This piece holds a stepping motor and lets a fitter tension the short belt between its pinion and a larger wheel. It moves 1.5 mm each way along the line of the two axes and is then clamped.

Datum: the motor's axis and front face; x points away from the wheel.
- Motor: NEMA 23, 56.4 mm square, pilot 38.1 × 1.6, four through holes on a 47.14 square, flange 5 thick. It weighs up to 1.05 kg.
- Fixed plate: 57 wide and 4 thick, its underside 5 mm above the motor's face. It has slots for M4 screws at x = −24 and +24, and an opening for the pinion. Its end face is at x = 31. At x = −30.5 it steps down to the level of the motor's face.

The belt pulls the motor toward the wheel with up to 200 N. Tension must be set finely by finger. 200 a year.

The space between motor and plate fixes a 5 mm plate. It is 57 mm wide and reaches 28.5 mm toward the wheel, so 0.5 mm remains before the step at full travel. Four M4 threads take the motor's screws, and two more at ±24 mm take the clamp screws through the slots. Two screws at 2 kN each hold 2 × 2,000 × 0.15 = 600 N against the belt's 200 N.

For tension, a lug 16 mm wide and 4 thick stands up beyond the plate's end, 2 mm clear of it. An M3 thread 7 mm above the motor's face aims a screw at the middle of the plate's edge. Turning it draws the motor outward by 0.5 mm a turn.

The pilot bore is 38.2 mm with a chamfer. The piece is milled from 6061-T6. The motor's face, pilot and holes come first in one holding, so they are true to each other; then the plate is cut down around the lug.

CAD program (OpenSCAD, mm):

```openscad
// Motor slide. The origin is on the wheel's axis, level with the motor's face; the motor's axis stands at x = CENTRES.

$fn = 96;

CENTRES = 60.55;
PLATE_W = 57;
PLATE_END = 91.5;
PLATE_R = 3;
SLIDE_T = 5;
SLIDE_SCREW = 24;
SCREW_D = 4;
LUG = [93.5, 4, 16, 10.5];  // x, thickness, width, height
TENSION_Z = 7;
TENSION_D = 3;
MOTOR_HOLES = 47.14;
MOTOR_PILOT = 38.1;
LEAD_IN = 0.4;
SIDES = [-1, 1];
eps = 0.01;

at = LUG[0];
thick = LUG[1];
wide = LUG[2];
high = LUG[3];

module outline() {
    translate([CENTRES - PLATE_W / 2, -PLATE_W / 2])
        offset(r = PLATE_R) offset(delta = -PLATE_R)
            square([PLATE_END - CENTRES + PLATE_W / 2, PLATE_W]);
    // neck between the plate and the lug
    translate([PLATE_END - 1, -wide / 2])
        square([at + thick / 2 - PLATE_END + 1, wide]);
}

module pilot() {
    r = (MOTOR_PILOT + 0.1) / 2;
    translate([0, 0, -eps])
        cylinder(r = r, h = SLIDE_T + 2 * eps);
    translate([0, 0, -eps])
        cylinder(r1 = r + LEAD_IN + eps, r2 = r - eps, h = LEAD_IN + 2 * eps);
}

module screw_hole() {
    translate([0, 0, -eps])
        cylinder(d = SCREW_D, h = SLIDE_T + 2 * eps);
}

difference() {
    union() {
        linear_extrude(SLIDE_T) outline();
        translate([at, -wide / 2, 0]) cube([thick, wide, high]);
    }

    translate([CENTRES, 0, 0]) {
        pilot();  // NEMA 23 face
        for (a = SIDES, b = SIDES)
            translate([a * MOTOR_HOLES / 2, b * MOTOR_HOLES / 2, 0]) screw_hole();
        for (s = SIDES)
            translate([s * SLIDE_SCREW, 0, 0]) screw_hole();
    }

    translate([at - eps, 0, TENSION_Z])
        rotate([0, 90, 0])
            cylinder(d = TENSION_D, h = thick + 2 * eps);
}
```
